- Carries a safety lidar at the right front corner of a pallet truck, low over the floor.
- Datum: centreline, back wall's rear face (distances run ahead of it), floor.
- Lidar: 60 x 60 mm, 170 g, centred 372 out and 183 ahead, its base at 116 high; two M4 screws from below, 20 mm each side of its centre across the truck.
- It is welded to a sheet shell whose side lies 330 out. A 40 mm corner radius leads to a front face that slants to the nose, 226 ahead and 110 out.
- The shell, whose lower edge is 58 high, is lifted 10 mm and then comes off forward over the bumper, with this part on it. A fixed post stands 358 to 366 out and 4 to 130 ahead.
- The bumper below reaches 425 out and about 275 ahead near the corner, and its top is 66 high; it must touch obstacles first.
- Indoor use; 200 a year.

The lidar needs a level seat joined to a rounded corner. A plate cut to the corner's outline gives that with one weld line. I use 3 mm S355, laser-cut, with its top at 116 mm and a 0.2 mm weld gap to the shell.

The seat reaches 414 mm out and 228 mm ahead, so the bumper meets an obstacle first. Its outer corners are rounded to 30 and 40 mm.

Toward the middle, one bend turns the sheet down by 16 degrees. It runs on as a chin along the shell's slanted front, which gives a much longer weld than the seat alone.

Around the post I leave a pocket that is open to the rear, with 4 mm of clearance. Once lifted by 10 mm, the shell can then slide forward past the post. It needs that lift, because the shell's lower edge is 58 mm over the floor, 8 mm below the bumper's top; lifted, it passes only 2 mm above. The chin's lowest edge is at 63 mm, and then passes 7 mm above. Two 4.5 mm holes take the lidar's screws.

CAD program (CadQuery, mm):

```python
"""Right ledge. The shelf of a corner lidar, which runs on as the shell's chin."""

import math
import cadquery as cq

CLEAR = {3: 3.4, 4: 4.5, 5: 5.5, 6: 6.6, 8: 9, 10: 11}  # clearance holes
WALL_T = 15  # the back wall's rear face is y = 0
POST_X = 358
POST_T = 8
POST_FRONT = -130
SHELL_X = 330
SHELL_T = 2
SHELL_NOSE = -226
SHELL_FLAT = 110
SHELL_CORNER_Y = -198
SHELL_PATH = [(-SHELL_X, -WALL_T), (-SHELL_X, SHELL_CORNER_Y, 38), (-SHELL_FLAT, SHELL_NOSE, 400), (SHELL_FLAT, SHELL_NOSE, 400), (SHELL_X, SHELL_CORNER_Y, 38), (SHELL_X, -WALL_T)]
LEDGE_Z, LEDGE_T = 116, 3
LEDGE_PATH = [(415, LEDGE_Z), (276, LEDGE_Z, 3), (100, 66)]
LIDAR_X = 372
LIDAR_Y = -183
LIDAR_SCREW = 20


def polar(radius, angle, centre=(0, 0)):
    return (centre[0] + radius * math.cos(math.radians(angle)), centre[1] + radius * math.sin(math.radians(angle)))


def heading(a, b):
    return math.degrees(math.atan2(b[1] - a[1], b[0] - a[0]))


def turn_at(path, k):
    """The angle by which a path turns to the left at its corner k."""
    a, b, c = path[k - 1], path[k], path[(k + 1) % len(path)]
    return (heading(b, c) - heading(a, b) + 180) % 360 - 180


def sheet_face(path, t, far=False):
    """A face of sheet that lies to the left of the path; a third number is the inside radius of a bend."""
    out = []
    for k, p in enumerate(path):
        turn = turn_at(path, k) if 0 < k < len(path) - 1 else 0
        way = heading(path[k - 1], p) if k else heading(p, path[1])
        point = polar(t * far / math.cos(math.radians(turn / 2)), way + turn / 2 + 90, p)
        out.append((*point, p[2] + t * ((turn > 0) != far)) if len(p) > 2 else point)
    return out


def rounded_corner(path, k):
    """Start, middle and end of the arc at corner k."""
    p, turn = path[k], turn_at(path, k)
    way, half = heading(path[k - 1], p), math.radians(abs(turn) / 2)
    reach, sag = p[2] * math.tan(half), p[2] * (1 / math.cos(half) - 1)
    return polar(-reach, way, p), polar(sag, way + turn / 2 + math.copysign(90, turn), p), polar(reach, way + turn, p)


def outline(plane, *corners):
    """A polygon from a sharp first corner; a corner with a third number is rounded to that radius."""
    wire = cq.Workplane(plane).moveTo(*corners[0])
    for k, p in enumerate(corners[1:], 1):
        if len(p) > 2:
            start, middle, end = rounded_corner(corners, k)
            wire = wire.lineTo(*start).threePointArc(middle, end)
        else:
            wire = wire.lineTo(*p)
    return wire.close()


def band(plane, path, t):
    """The section of bent sheet."""
    return outline(plane, *sheet_face(path, t), *reversed(sheet_face(path, t, far=True)))


SIDES = (-1, 1)  # left and right as seen from the front
LIDAR_SCREWS = [(LIDAR_X + s * LIDAR_SCREW, LIDAR_Y) for s in SIDES]
SHELL_ROOM = sheet_face(sheet_face(SHELL_PATH, SHELL_T)[::-1], 0.2, far=True)  # the shell's outline, with a weld gap

x = LEDGE_PATH[0][0]
plan = outline("XY", (90, -244), (290, -228), (x - 1, -228, 30), (x - 1, -120, 40), (396, -WALL_T, 8), (POST_X + POST_T + 4, -WALL_T, 4), (POST_X + POST_T + 4, POST_FRONT - 4, 3), (90, POST_FRONT - 4)).extrude(2 * LEDGE_Z)
shell_room = outline("XY", *SHELL_ROOM).extrude(2 * LEDGE_Z)
screw_holes = cq.Workplane("XY").pushPoints(LIDAR_SCREWS).circle(CLEAR[4] / 2).extrude(2 * LEDGE_Z)

ledge = (
    band("XZ", LEDGE_PATH, LEDGE_T)
    .extrude(260)
    .intersect(plan)
    .cut(shell_room)
    .cut(screw_holes)
)

result = ledge
```
